Inside the spring balancer of a robot arm, a hollow steel rod with a 64 mm bore slides over a fixed tube, 50 mm outside and 40 mm inside. This part sits on the end of the fixed tube, which has an M42 × 2 thread 29 mm deep, and keeps the rod's bore off the tube. The rod moves about 300 mm at up to 0.5 m/s, at every stroke of the arm, with a side load of up to 700 N; its closed end never comes nearer than 200 mm to the tube's end. The balancer is greased once and then shut, in a damp plant between 0 and 40 °C, and the yearly number is 400.

With grease applied only once, the sliding face should run almost dry on steel without scoring it. Acetal does that, and it turns and threads cleanly from bar.

The head is 63.3 mm across, so it has 0.7 mm of play in the rod. Acetal grows by about 0.28 mm over 40 K and some 0.13 mm from damp at this size, and it still runs free. The play stays small beside the 7 mm between tube and rod, so the steel parts never touch.

The head is 35 mm long. At 700 N the pressure is 700 / (63.3 × 32) = 0.35 MPa, which promises slow wear. Chamfers at both ends help the rod over it.

Below the head, 21 mm of M42 × 2 thread holds it in the tube, with a 4 mm relief where the thread runs out. A 28 mm bore goes right through, so air from the tube can follow the rod and less has to squeeze past the sliding face.

The part in OpenSCAD (millimetres):

```openscad
// Guide bush.

$fn = 96;

SPRING_SEAT = 695;
PULL_BORE = 32;
GUIDE_THREAD = [42, 2];
GUIDE_END = 660;
GUIDE_BUSH = [
    [14, GUIDE_END - 25],
    [GUIDE_THREAD[0] / 2, GUIDE_END - 25, 1.5],
    [GUIDE_THREAD[0] / 2, GUIDE_END - 4],
    [19.5, GUIDE_END - 4],
    [19.5, GUIDE_END],
    [PULL_BORE - 0.35, GUIDE_END, 1],
    [PULL_BORE - 0.35, SPRING_SEAT, 2],
    [14, SPRING_SEAT]
];

function xy(p) = [p[0], p[1]];

function toward(from, to, distance) =
    from + (to - from) * distance / norm(to - from);

// The points of a lathe profile [radius, z, chamfer].
function chamfered(profile) =
    let (n = len(profile))
    [for (k = [0 : n - 1])
        let (corner = profile[k])
        each len(corner) < 3
            ? [corner]
            : [for (other = [profile[(k + n - 1) % n], profile[(k + 1) % n]])
                toward(xy(corner), xy(other), corner[2])]];

module turned(profile) {
    rotate_extrude()
        polygon(chamfered(profile));
}

turned(GUIDE_BUSH);
```
